In a screwdriving head, the screw nose hangs below the driver's holder. Both go down together; then the nose stops and the holder travels on for 39 mm. This part carries the nose and lets the holder slide.

Measure from the nose arm's top face, upward.

- The arm is 10 mm thick, with a 3.4 mm hole on this part's line.
- When the nose hangs, the holder's underside is at 62 mm and its top at 74 mm. Its hole is 6.2 mm.
- A washer, 9 mm across with a 3.2 mm hole, rests on the holder's top and carries the nose.
- A compression spring of 7.8 mm inside diameter surrounds this part between arm and holder.

Normally the pull is under 10 N. If the nose jams on a screw, the air cylinder lifts with up to 90 N. Cycles run all day, unlubricated. We need 30 a year.

A plain rod does this, and bright bar already has the surface that the holder slides on, so only the ends are worked.

- **Diameter:** 6 mm gives 0.2 mm of play in the holder and 0.9 mm all round to the spring, which therefore can't buckle far.
- **Length:** 74 mm, from the arm's face to the holder's top. The washer then lands just as the nose reaches its hanging height. The ends are faced because this length sets that height.
- **Ends:** both are tapped M3, 9 mm deep. A male thread would leave a shoulder to turn; a tapped face seats squarely on the arm and clamps the washer flat. Both ends are the same, so it can't be fitted wrongly.

With 90 N, the M3 screw sees 90 / 5.03 = 18 MPa and the wall round the thread about 4 MPa. Stainless 303 taps easily and won't rust where it runs dry.

The part in build123d (millimetres):

```python
"""Hanger rod."""

from build123d import *

UP = (0, 0, 1)
DOWN = (0, 0, -1)
CUT = Mode.SUBTRACT
PITCH = {3: 0.5, 4: 0.7, 5: 0.8, 6: 1}
ARM_Y = 6
HOLDER_Y = 68
HOLDER_T = 12
HANGER_D = 6
HANGER_TAP = (3, 9)


def boss(d, starts, way, length, mode=Mode.ADD):
    with Locations(*[Plane(start, z_dir=way).location for start in starts]):
        Cylinder(d / 2, length, align=(Align.CENTER, Align.CENTER, Align.MIN), mode=mode)


def drill(d, mouths, way, depth):
    boss(d, mouths, way, depth, CUT)


def tap(size, mouths, way, depth, blind=False):
    """A thread, plain at its major diameter; a blind one is drilled three pitches deeper."""
    drill(size, mouths, way, depth)
    if blind:
        drill(size - PITCH[size], mouths, way, depth + 3 * PITCH[size])


def tapped_rod(d, length, size, depth):
    boss(d, [(0, 0, 0)], UP, length)
    for z, way in ((0, UP), (length, DOWN)):
        tap(size, [(0, 0, z)], way, depth, blind=True)


with BuildPart() as rod:
    tapped_rod(HANGER_D, HOLDER_Y + HOLDER_T - ARM_Y, *HANGER_TAP)

result = rod.part
```
